The forearm of a demolition machine hinges at the elbow, and this part, one on each side, joins its tube to the hinge and is the lever that swings it. Take the elbow's axis as datum, x along the forearm and z up. The tube is 120 mm square with corners rounded to 16 mm, starts at x = 45 and has its axis at z = 74; the two parts lie against its sides. A hub 84 mm in diameter sits on the elbow's axis. The drive links pull on a 50 mm pin at (-80, 190) with up to 70 kN per side, and the pin's flag needs an M10 thread 46 mm from its centre. A 30 mm cylinder pin crosses at (105, 74). A sliding sleeve comes back to x = 140, and the fork round the elbow leaves 23 mm beside the tube. Build 24 a year.

One plate can join hub, lever pin and tube, which spares a separate lever and its welds. It is laser-cut from 12 mm S355, and its pin holes are finished after welding, in line with its partner.

The lever is the critical part. At its neck, about 130 mm across, 70 kN acts on an arm of some 104 mm: 7.3 kN m, or roughly 215 MPa. Wide curves on both edges of the neck keep it free of notches. Round the 50 mm pin the plate has a 46 mm radius, which leaves 42 mm of metal across the hole and about 140 MPa.

At its far end the plate is 10 mm inside the tube's upper and lower edges, which is too little for a plain fillet weld: the tube's flat side ends 16 mm inside them. Over the rounded corner the plate's top edge stands off the tube, by 1.2 mm at the far end and by 6 mm at x = 75. The drawing therefore calls for a weld that first fills this gap and is then built up to a leg of 8 mm. Towards the elbow the plate spreads past both edges, to reach the hub and the lever pin. There the tube's rounded corners leave a groove against the plate's face, and the drawing calls for a weld that fills this too. The plate ends at x = 130, 10 mm short of the retracted sleeve, which leaves room for the weld across its end. If it ran on to x = 138, a leg of 8 mm would reach x = 146, and the sleeve would strike it. As it is, the weld stops at 138, and 10 mm of plate is left beyond the cylinder pin's hole, where the tube's wall carries the pin too. The flag's thread sits between the lever pin and the elbow, where the plate is broad.

The part in build123d (millimetres):

```python
"""Stick cheek. Ties the inner tube to the elbow hub, and is the elbow's lever.

Drawn flat, about the middle of its thickness: x is the brief's x, and y is the brief's z.
"""

from math import asin, atan2, cos, degrees, dist, radians, sin, tan
from build123d import *

END_PLAY = 0.5
WELD_GAP = 0.4
HUB_SHIM = 1
FORK_PLAY = END_PLAY + HUB_SHIM
BUSH_FLANGE = 3
BUSHES = {40: (48, 60, 35), 50: (60, 74, 45), 60: (70, 86, 55)}  # bore: outside, flange, length


def polar(radius, angle, centre=(0, 0)):
    return centre[0] + radius * cos(radians(angle)), centre[1] + radius * sin(radians(angle))


def heading(start, end):
    return degrees(atan2(end[1] - start[1], end[0] - start[0]))


def flag_bolt(pin, angle=0, centre=(0, 0)):
    return polar(pin / 2 + 21, angle, centre)


def eye(centre, radius):
    """In an outline: the edge runs round this centre."""
    return *centre, radius, "eye"


INNER_TUBE = 120
PAD_LIP = 12
KEEPER_T = 10
HEAD_INSIDE = 83.5
STICK_AXIS = 74
STICK_OUTER = (162, 965)
STICK_CHEEK_T, STICK_LEVER, LEVER_FLAG = 12, (-80, 190), -60
ELBOW_HUB = (84, BUSHES[50][0], 2 * (HEAD_INSIDE - FORK_PLAY - BUSH_FLANGE))
LEVER_PIN = (50, INNER_TUBE + 2 * STICK_CHEEK_T)
STICK_RAM_ROD = (105, STICK_AXIS)
STICK_ROD_PIN = (30, LEVER_PIN[1])


def outline(*corners):
    """A face of lines and arcs: a corner (x, y) is sharp, (x, y, r) is rounded, and eye(centre, r) goes round a centre."""
    corners, lines, arcs = list(corners), [], []
    if sum(a[0] * b[1] - a[1] * b[0] for a, b in zip(corners, corners[1:] + corners[:1])) < 0:
        corners.reverse()
    for a, b in zip(corners, corners[1:] + corners[:1]):
        ra, rb = (corner[2] if len(corner) == 4 else 0 for corner in (a, b))
        way = heading(a, b) + degrees(asin((ra - rb) / dist(a[:2], b[:2])))
        lines.append([polar(ra, way - 90, a), polar(rb, way - 90, b), way])
    for corner, before, after in zip(corners, lines[-1:] + lines, lines):
        if len(corner) == 3:
            setback = corner[2] * abs(tan(radians(after[2] - before[2]) / 2))
            before[1], after[0] = polar(-setback, before[2], corner), polar(setback, after[2], corner)
        if len(corner) > 2:
            arcs.append(Edge.make_tangent_arc(before[1], polar(1, before[2]), after[0]))
    return Face(Wire([Edge.make_line(a, b) for a, b, _ in lines if dist(a, b) > 1e-6] + arcs))


def plate(sketch, thickness, mode=Mode.ADD):
    extrude(sketch, thickness / 2, both=True, mode=mode)


def holes(diameter, points, low=-100, high=100, plane=Plane.XY):
    with Locations(*(plane.offset((low + high) / 2) * Pos(*point) for point in points)):
        Cylinder(diameter / 2, high - low, mode=Mode.SUBTRACT)


WELD_LEG = 8  # to the tube's side; at the tube's rounded corners the weld first fills the gap or groove
end = STICK_OUTER[0] - PAD_LIP - KEEPER_T - 2 - WELD_LEG  # the weld across this end stops 2 short of the retracted sleeve
with BuildPart() as piece:
    plate(outline(eye((0, 0), 54), (end, 24, 10), (end, 124, 10), (40, 135, 100), eye(STICK_LEVER, 46), (-66, 85, 400)), STICK_CHEEK_T)
    holes(ELBOW_HUB[0] + WELD_GAP, [(0, 0)])
    holes(LEVER_PIN[0], [STICK_LEVER])
    holes(STICK_ROD_PIN[0], [STICK_RAM_ROD])
    holes(10, [flag_bolt(LEVER_PIN[0], LEVER_FLAG, STICK_LEVER)])

result = piece.part
```
